One M5 stainless rod closes a model submarine's hull, and this nut at its far end is what it screws into, unseen. Datum: the aft face of the aluminium crossbar that holds the nut, on the rod's axis.
- Crossbar: 10 mm thick, with a reamed 9 mm hole. A plate stands 1.5 mm behind it.
- The rod comes from ahead and ends at the datum. It may arrive slightly off centre.
- A brass guide tube round the rod, 7 mm outside and 5.4 mm bore, ends 9.1 mm ahead of the datum with a 0.6 mm x 45° chamfer. The nut must stop against that chamfer.
- At 2 N m the rod pulls 2,000 N, nearly all of it into the guide tube. About 200 N pull the crossbar forward. The nut must not turn in it.
- Opened for every charge, for years.
- Dry, with an occasional drip.
- 1,000 a year.

A stainless rod in a stainless nut can seize, and a thread cut straight into aluminium would wear with daily use. Free-cutting brass does neither, and the whole nut comes off the bar in one chucking.

The 1.5 mm flange, 12 mm across, fills the space behind the crossbar and takes the 200 N, so the press fit doesn't carry the pull. The shank is knurled and 0.04 mm over the 9 mm hole, which stops it turning.

The mouth is a 45° funnel, 7.6 mm wide. It does two jobs: it catches the rod's tip up to 1.3 mm off centre, and it is the seat for the guide tube's chamfer, metal on metal. Behind it, 8.7 mm of thread hold the rod. At 2,000 N that is about 2,000/(π x 5 x 8.7 x 0.5) = 29 MPa of shear in the nut's thread.

The model, in CadQuery:

```python
"""Draw nut. z = 0 is the aft face of the crossbar (CROSSHEAD), and z points forward. The flange lies behind that face; the shank's knurl isn't drawn, and its mouth is a funnel for the closing rod and the seat of the guide tube."""

import cadquery as cq

CLOSING_ROD_D = 5
CROSSHEAD = (10, 16)
CROSSHEAD_BORE = 9
DRAW_FLANGE_D, DRAW_FLANGE, DRAW_PRESS, DRAW_FUNNEL_D = 12, 1.5, 0.04, 7.6


def lathe_part(outline):
    """A piece of revolution about z from its (radius, z) corners."""
    return cq.Workplane("XZ").polyline(outline).close().revolve(360, (0, 0), (0, 1))


r, thread, length = (CROSSHEAD_BORE + DRAW_PRESS) / 2, CLOSING_ROD_D / 2, CROSSHEAD[0]
funnel = DRAW_FUNNEL_D / 2 - thread

result = lathe_part([(thread, -DRAW_FLANGE), (DRAW_FLANGE_D / 2, -DRAW_FLANGE), (DRAW_FLANGE_D / 2, 0), (r, 0), (r, length - 0.3),
                     (r - 0.3, length), (thread + funnel, length), (thread, length - funnel)])
```
